- Job: line one flank of a vertical 60° dovetail slide, and lock the slide when a screw presses on it. The slide carries a microscope head over 110 mm of height.
- Datum: x from the dovetail's middle plane, y from its mouth inward, z up from the fixed block's underside.
- Moving carriage: its flank runs from x = 29.97 at y = 0 to 39.5 at y = 16.5.
- Fixed block: a parallel flank starting at x = 41.55, from z = 0 to 136; floor at y = 18. Both are anodised aluminium.
- Screw: along x at y = 12, z = 33, with a flat point 5.5 mm across that stops at x = 43.
- At the top of its travel the carriage covers only z = 57 to 136, and must still clamp.
- Load: 30 N on a 50 mm lever gives the M8 screw 1.5/(0.2 x 0.008) = 940 N.
- Greased yearly. Quantity: 40 a year.

With the carriage high, the screw presses 24 mm below the carriage's lower end. A short pad would miss it, so the shoe is as long as the block, 136 mm. Its top end then props on the block, and it clamps as a lever.

That bends it. The screw pushes 30° off the running face's normal, so the force square to the shoe is up to 940/cos 30° = 1085 N. 1085 N x 24 mm on a section modulus of about 217 mm³ gives 120 MPa, which 42CrMo4 bears easily. It is milled from bar and blackened.

The 10 mm thickness fills the space between the two flanks but for the running play. The running face is 17 mm wide. One long edge is bevelled so that it lies parallel to the dovetail's mouth.

A 5.6 mm hole takes the screw's point. It is sunk with an end mill along the screw, 30° off the face's normal, so the flat point meets a square floor and does not slide up the slope. A drill would run off the slope and leave a cone. At least 3.8 mm of steel stays under it. The shoe hangs on this point, so the moving carriage cannot drag it along.

CAD program (build123d, mm):

```python
"""Clamp shoe. z = 0 is the running face; x runs down the slide from the shoe's middle, y along the flank, away from the dovetail's mouth.

The constants count from the machine's origin: there the mouth lies at y = 162 and the block's underside at z = 514.
Where the carriage has risen past the screw, the shoe's top end props on the block, and it clamps as a lever.
"""

import math
from build123d import *

RIGHT = (1, 0, 0)
BACK = (0, 1, 0)
UP = (0, 0, 1)
DOWN = (0, 0, -1)
SLIDE_Z = (514, 650)
DOVETAIL_NECK, DOVETAIL_Y, DOVETAIL_ANGLE, DOVETAIL_PLAY = 60, (162, 180), 60, 0.03
GIB_W = 17
GIB_MIDDLE = 11.8
LEVER_Y, LEVER_Z, LEVER_X = 174, 547, (88, 110)
CLAMP_TIP = 52
CLAMP_DOG_D, CLAMP_DOG_L = 5.5, 9  # the screw's point, on which the shoe hangs
SHOE_T = 10  # the shoe lines the whole right flank
SHOE_BEVEL = SHOE_T / math.tan(math.radians(DOVETAIL_ANGLE))


def facing(point, z_way, x_way=None):
    """A place whose z points along z_way."""
    return Plane(point, x_dir=x_way or (BACK if z_way[0] else RIGHT), z_dir=z_way).location


def both(half):
    return -half, half


def size(span):
    return span[1] - span[0]


CLAMP_AT, LEVER_AT = (facing((x, LEVER_Y, LEVER_Z), RIGHT) for x in (CLAMP_TIP, LEVER_X[0]))
SHOE_AT = Pos(DOVETAIL_NECK / 2 - DOVETAIL_PLAY, DOVETAIL_Y[0], sum(SLIDE_Z) / 2) * Rot(0, 0, DOVETAIL_ANGLE - 90) * facing((0, GIB_MIDDLE, 0), RIGHT, DOWN)
CUT = Mode.SUBTRACT
ON_END = (Align.CENTER, Align.CENTER, Align.MIN)


def across(axis, at):
    return {"X": Plane.YZ.offset(at), "Y": Plane.XZ.offset(-at), "Z": Plane.XY.offset(at)}[axis]


def pad(sketch, axis, span, mode=Mode.ADD, place=Location()):
    """Extrudes a sketch along an axis."""
    way = (Rot(*place.orientation) * Pos({"X": RIGHT, "Y": BACK, "Z": UP}[axis])).position
    extrude(place * (across(axis, min(span)) * sketch), abs(size(span)), dir=way, mode=mode)


def outline(*corners):
    """A polygon; a third number rounds that corner."""
    with BuildSketch() as sketch:
        with BuildLine():
            Polyline([corner[:2] for corner in corners], close=True)
        make_face()
        for u, v, *radius in corners:
            if any(radius):
                fillet(sketch.vertices().sort_by_distance((u, v, 0))[0], radius[0])
    return sketch.sketch


def holes(d, span, places, piece=Location()):
    """Round holes along the z of each place, in the piece that lies at `piece`."""
    with Locations([piece.inverse() * place * Pos(0, 0, span[0]) for place in places]):
        Cylinder(d / 2, size(span), align=ON_END, mode=CUT)


edge = GIB_W / 2
with BuildPart() as shoe:
    pad(outline((-edge, 0), (edge, 0), (edge, SHOE_T), (SHOE_BEVEL - edge, SHOE_T)), "X", both(size(SLIDE_Z) / 2))
    holes(CLAMP_DOG_D + 0.1, (-CLAMP_DOG_L, 0), [CLAMP_AT], SHOE_AT)

result = shoe.part
```
